This gear turns a robot's wheel about its steering axis. It meshes with an 84-tooth gear of module 3 at 157.5 mm centres and steps the speed down 4:1. It sits on a gearbox shaft of 22 mm, which is 36 mm long below a 28 mm shoulder. The shaft has a key 6 mm wide and 29 mm long, whose top is 13.5 mm from the axis, and an M8 thread in its end. The large gear's teeth lie from 17 to 40 mm below the shoulder. Steering peaks at 650 N m on the large gear, so 162 N m here, with frequent reversals. No press force may reach the gearbox's bearings. The pair runs in a closed, greased case. The maker needs 160 a year, four for each robot.

Four to one on 84 teeth means 21 teeth. At peak the tooth force is 162 N m / 31.5 mm = 5.1 kN. Over the 23 mm in mesh that gives about 220 MPa at the root, which 42CrMo4 bears as sold at 30 HRC. So it is turned and hobbed from bar, with no hardening and no grinding afterwards.

The teeth start 17 mm below the shoulder, so a 40 mm hub reaches up to it. The bore of 22.03 mm slides on by hand. Retaining compound fills the play and keeps the key from hammering in reversals. On the key's flank 162 N m make 14.7 kN, or about 200 MPa.

A recess 29 mm across and 4 mm deep takes an end washer. The shaft ends 1 mm short of the recess's floor, so the screw in its end draws the gear against the shoulder without any press force.

The part in build123d (millimetres):

```python
"""Pinion. z runs up from the end with the washer's recess; the shaft's shoulder bears on the hub at z = 41."""

import math
from build123d import *

GEARBOX_SHAFT = 22
GEARBOX_REACH = 40
PILOT_H = 4
KEY_WIDTH = 6
KEYWAY_TOP = 13.8
BOND = 0.03
STEER_MODULE = 3
PINION_TEETH = 21
PINION_WIDTH = 24
UP = (0, 0, 1)


def sin(degrees):
    return math.sin(math.radians(degrees))


def cos(degrees):
    return math.cos(math.radians(degrees))


def tan(degrees):
    return math.tan(math.radians(degrees))


def both(value):
    return (-value, value)


def chamfered(points):
    """A closed outline in which a point's third number is the chamfer at that corner."""
    out = []
    for before, point, after in zip([points[-1], *points], points, [*points[1:], points[0]]):
        if len(point) == 2:
            out.append(point)
            continue
        for other in (before, after):
            share = point[2] / math.dist(point[:2], other[:2])
            out.append((point[0] + (other[0] - point[0]) * share, point[1] + (other[1] - point[1]) * share))
    return out


def outline(points, plane=Plane.XY):
    """A sketch through corners; a corner's third number is its radius."""
    with BuildSketch(plane) as sketch:
        with BuildLine():
            Polyline(*(p[:2] for p in points), close=True)
        make_face()
        for x, y, radius in (p for p in points if len(p) == 3):
            fillet(sketch.vertices().sort_by_distance((x, y, 0))[0], radius)
    return sketch.sketch


def turned(profile):
    """A solid of revolution about z, from (diameter, z) corners with their chamfers."""
    with BuildPart() as part:
        revolve(outline(chamfered([(p[0] / 2, *p[1:]) for p in profile]), Plane.XZ), Axis.Z)
    return part.part


def sleeve(bore, d, z0, z1, edge=0):
    corner = (edge,) if edge else ()
    inner = corner if bore else ()
    return [(bore, z0, *inner), (d, z0, *corner), (d, z1, *corner), (bore, z1, *inner)]


def block(xs, ys, zs):
    return Solid.make_box(xs[1] - xs[0], ys[1] - ys[0], zs[1] - zs[0], Plane((xs[0], ys[0], zs[0])))


def tooth_flank(module, teeth, backlash, tip=1.0, root=1.25, helix=0, steps=2):
    """Radius and half angle of a 20 degree involute tooth, from its root to its tip."""
    pitch_r = module * teeth / 2 / cos(helix)
    pressure = math.atan(tan(20) / cos(helix))
    base_r, root_r, tip_r = pitch_r * math.cos(pressure), pitch_r - root * module, pitch_r + tip * module
    involute = lambda a: math.tan(a) - a
    half = lambda r: math.degrees(math.pi / teeth / 2 - backlash / pitch_r / 2 + involute(pressure) - involute(math.acos(min(base_r / r, 1))))
    start = max(base_r, root_r)
    radii = [root_r] * (base_r > root_r) + [start + (tip_r - start) * k / steps for k in range(steps + 1)]
    return [(r, half(r)) for r in radii]


def gear_sketch(module, teeth, backlash, z=0, turn=0, **form):
    """Involute teeth, the first of them on +x."""
    flank, pitch = tooth_flank(module, teeth, backlash, **form), 360 / teeth
    spot = lambda r, angle: (r * cos(angle), r * sin(angle), z)
    edges = []
    for middle in (turn + k * pitch for k in range(teeth)):
        rise, fall = ([spot(r, middle + side * a) for r, a in flank] for side in (-1, 1))
        for side in (rise, fall):
            edges += [Edge.make_line(*side[:2])] * (len(side) > 3) + [Edge.make_three_point_arc(*side[-3:])]
        edges.append(Edge.make_three_point_arc(rise[-1], spot(flank[-1][0], middle), fall[-1]))
        edges.append(Edge.make_three_point_arc(fall[0], spot(flank[0][0], middle + pitch / 2), spot(flank[0][0], middle + pitch - flank[0][1])))
    return Face(Wire(edges))


def backlash(module):
    return 0.08 * module


def toothed(profile, module, teeth, z0, z1):
    """A turned blank with spur teeth hobbed from z0 to z1."""
    with BuildPart() as gaps:
        add(turned(sleeve(0, module * (teeth + 4), z0, z1)))
        extrude(gear_sketch(module, teeth, backlash(module), z0, tip=1.1), z1 - z0, dir=UP, mode=Mode.SUBTRACT)
    with BuildPart() as part:
        add(turned(profile))
        add(gaps.part, mode=Mode.SUBTRACT)
    return part.part


def keyway(z0, z1):
    return block((0, KEYWAY_TOP), both(KEY_WIDTH / 2), (z0, z1))


PINION_BORE, PINION_SEAT = GEARBOX_SHAFT + BOND, 4  # it slides on, and retaining compound keeps the key from hammering; the depth of the end washer's seat
PINION_H = GEARBOX_REACH - PILOT_H + 1 + PINION_SEAT
PINION = [(PINION_BORE, PINION_SEAT), (29, PINION_SEAT), (29, 0, 0.5), (STEER_MODULE * (PINION_TEETH + 2), 0), (STEER_MODULE * (PINION_TEETH + 2), PINION_WIDTH), (40, PINION_WIDTH), (40, PINION_H, 1),
          (PINION_BORE, PINION_H, 0.5)]

with BuildPart() as part:
    add(toothed(PINION, STEER_MODULE, PINION_TEETH, 0, PINION_WIDTH))
    add(keyway(0, PINION_H), mode=Mode.SUBTRACT)

result = part.part
```
